Design the holder between a robot's tool face and its welding torch. Heights are from the tool face; angles are from its dowel.

The face is to ISO 9409-1: 80 mm across, centring bore 40 H7, four M6 on 63 mm at 45 degrees and every 90, and a 6 mm dowel on the same circle. The torch's lead, 22 mm thick, comes out of the centring bore. It is coupled by hand to a connector, up to 31 mm across, that stands on the axis from 34 to 72 mm.

The torch hangs on its collision sensor, whose shank is 32 mm across and reaches from 78 to 112 mm, with a 47 mm collar above. The shank has a flat at 90 degrees, 95 mm up and 15 mm off the axis; the collar has a slot for a 4 mm pin at 180 degrees, 21 mm off. Torch and sensor weigh 1.3 kg, centred 160 mm up. Allow 60 m/s². Spatter. 400 a year.

A hand must reach the connector, so the holder is open: a flange, one leg at the back, and a clamp block on top. The window between them is 64 mm high.

The load is small: 1.3 kg at 60 m/s² is 78 N, and 145 mm above the leg's foot that gives about 15 MPa in bending. Aluminium 6061-T6 is ample and light on the wrist. Milling it from one block keeps both seats in line without welding.

The flange is 78 mm across and 14 mm thick, with a 39.94 mm spigot, a hole for the dowel and a 35 mm passage for the lead. Its screw heads are sunk flush. The leg is 16.5 mm deep and narrows toward the back, which clears the two rear screws.

The block has a 32 mm bore over the shank's full 34 mm, a 4 mm pin hole in its top and an M8 thread for a set screw that bears on the flat. The torch therefore returns to the same angle.

CAD program (build123d, mm):

```python
"""Torch bracket."""

import math
from collections import namedtuple
from build123d import *

DRAFT = 1.5  # on sand castings
LEAD_IN = 0.5  # chamfer at the mouth of a seat
RING_LEAD, RING_ANGLE = 3, 20  # depth and angle of the lead-in for an O-ring
SLIP = 0.06  # a pilot is so much under its seat
PITCH = {3: 0.5, 4: 0.7, 5: 0.8, 6: 1, 8: 1.25, 10: 1.5, 12: 1.75, 36: 1.5}
CLEAR = {3: 3.4, 4: 4.5, 5: 5.5, 6: 6.6, 8: 9, 10: 11}
DOWEL = {4: 10, 6: 12}  # ISO 2338: length


def facing(way, x=0, y=0, z=0):
    """The frame of a face at (x, y, z) that looks up, down, left, right, to the front or to the rear."""
    normal, across = {"up": ((0, 0, 1), (1, 0, 0)), "down": ((0, 0, -1), (1, 0, 0)), "left": ((0, 1, 0), (1, 0, 0)),
                      "right": ((0, -1, 0), (1, 0, 0)), "front": ((1, 0, 0), (0, 1, 0)), "rear": ((-1, 0, 0), (0, 1, 0))}[way]
    return Plane((x, y, z), across, normal).location


def polar(r, angle, u=0, v=0):
    return u + r * math.cos(math.radians(angle)), v + r * math.sin(math.radians(angle))


def circle_of(pcd, count, start=0):
    return [polar(pcd / 2, start + k * 360 / count) for k in range(count)]


def wrap(circles, inset=0):
    """The outline that runs anticlockwise round circles (u, v, r), from tangent to tangent; a negative r is a hollow."""
    rounds = [(Vector(u, v), r - inset) for u, v, r in circles]
    runs = []
    for (a, ra), (b, rb) in zip(rounds, rounds[1:] + rounds[:1]):
        angle = math.atan2((b - a).Y, (b - a).X) - math.acos((ra - rb) / (b - a).length)
        out = Vector(math.cos(angle), math.sin(angle))
        runs.append((a + out * ra, b + out * rb))
    edges = []
    for (start, end), (after, _) in zip(runs, runs[1:] + runs[:1]):
        edges += [Edge.make_line(start, end), Edge.make_tangent_arc(end, (end - start).normalized(), after)]
    return Wire(edges)


def taper(length, draft=DRAFT):
    return abs(length) * math.tan(math.radians(draft))


def turned(face, profile):
    """A body of revolution about a face's normal, from (diameter, height) points."""
    section = Face(Wire.make_polygon([(d / 2, 0, z) for d, z in profile]))
    return face * Solid.revolve(section, 360, Axis.Z)


def block(x0, x1, y0, y1, z0, z1):
    return Solid.make_box(x1 - x0, y1 - y0, z1 - z0, Plane((x0, y0, z0)))


Cut = namedtuple("Cut", "kind face spots d depth")
CENTRE = [(0, 0)]


def dowel_hole(face, spot, d, spare=0):
    """A hole for half of a dowel: it is pressed to the floor of one, and has room to spare in the other."""
    return Cut("dowel", face, [spot], d, DOWEL[d] / 2 + spare)


def hole_profile(cut):
    d, depth = cut.d, cut.depth
    if cut.kind == "seat":
        return [(0, 0), (d + 2 * LEAD_IN, 0), (d, -LEAD_IN), (d, -depth), (0, -depth)]
    if cut.kind == "sealed":
        return [(0, 0), (d + 2 * taper(RING_LEAD, RING_ANGLE), 0), (d, -RING_LEAD), (d, -depth), (0, -depth)]
    if cut.kind == "pin":
        return [(0, 0), (d, 0), (d, -depth), (d - 0.2, -depth), (0, -depth - 0.3 * (d - 0.2))]
    if cut.kind in ("tap", "dowel"):
        core, floor = (round(d - PITCH[d], 1), depth + 3 * PITCH[d]) if cut.kind == "tap" else (d - 0.2, depth + 1)
        return [(0, 0), (d, 0), (d, -depth), (core, -depth), (core, -floor), (0, -floor - 0.18 * core * (core <= 25))]
    return [(0, 0), (d, 0), (d, -depth), (0, -depth)]


def machine(cuts):
    """Cuts the holes out of the part that is being built."""
    add([turned(cut.face * Pos(*spot), hole_profile(cut)) for cut in cuts for spot in cut.spots], mode=Mode.SUBTRACT)


TOOL_PCD, TOOL_PILOT = 63, 40  # tool face to ISO 9409-1-63-4-M6: 80 across, pilot 40 H7, dowel 6 H7
HOLDER_D, HOLDER_Z, HOLDER_LEG, HOLDER_PILOT, SHANK_D = 78, (14, 78, 112), -18.5, 4, 32  # ring, window, clamp block
HOLDER_SIDE = [(5, -6, 18), (5, 6, 18), (-4, 6, 18), (-29, 2, 6), (-29, -2, 6), (-4, -6, 18)]
HOLDER_SPOTS, HOLDER_GRIP, HOLDER_SEAT = circle_of(TOOL_PCD, 4, 45), facing("left", 0, 24, 95), 8
TORCH_KEY = (-21, 0)
HOLDER_CUTS = [Cut("seat", facing("up", z=HOLDER_Z[2]), CENTRE, SHANK_D, HOLDER_Z[2] - HOLDER_Z[1]), dowel_hole(facing("up", z=HOLDER_Z[2]), TORCH_KEY, 4),
               Cut("bore", facing("down", z=-HOLDER_PILOT), CENTRE, 35, HOLDER_PILOT + HOLDER_Z[0]), Cut("bore", facing("up", z=HOLDER_Z[0]), HOLDER_SPOTS, 10.6, HOLDER_Z[0] - HOLDER_SEAT),
               Cut("drill", facing("down"), HOLDER_SPOTS, CLEAR[6], HOLDER_SEAT), dowel_hole(facing("down"), (TOOL_PCD / 2, 0), 6, 1), Cut("thread", HOLDER_GRIP, CENTRE, 8, 10)]

ring, window, top = HOLDER_Z
with BuildPart() as bracket:
    extrude(Pos(0, 0, ring) * Face(wrap(HOLDER_SIDE)), amount=top - ring, dir=(0, 0, 1))
    add(block(HOLDER_LEG, 40, -40, 40, ring, window), mode=Mode.SUBTRACT)
    add(turned(Location(), [(0, -HOLDER_PILOT), (TOOL_PILOT - SLIP - 1, -HOLDER_PILOT), (TOOL_PILOT - SLIP, 0.5 - HOLDER_PILOT), (TOOL_PILOT - SLIP, 0), (HOLDER_D, 0), (HOLDER_D, ring), (0, ring)]))
    machine(HOLDER_CUTS)

result = bracket.part
```
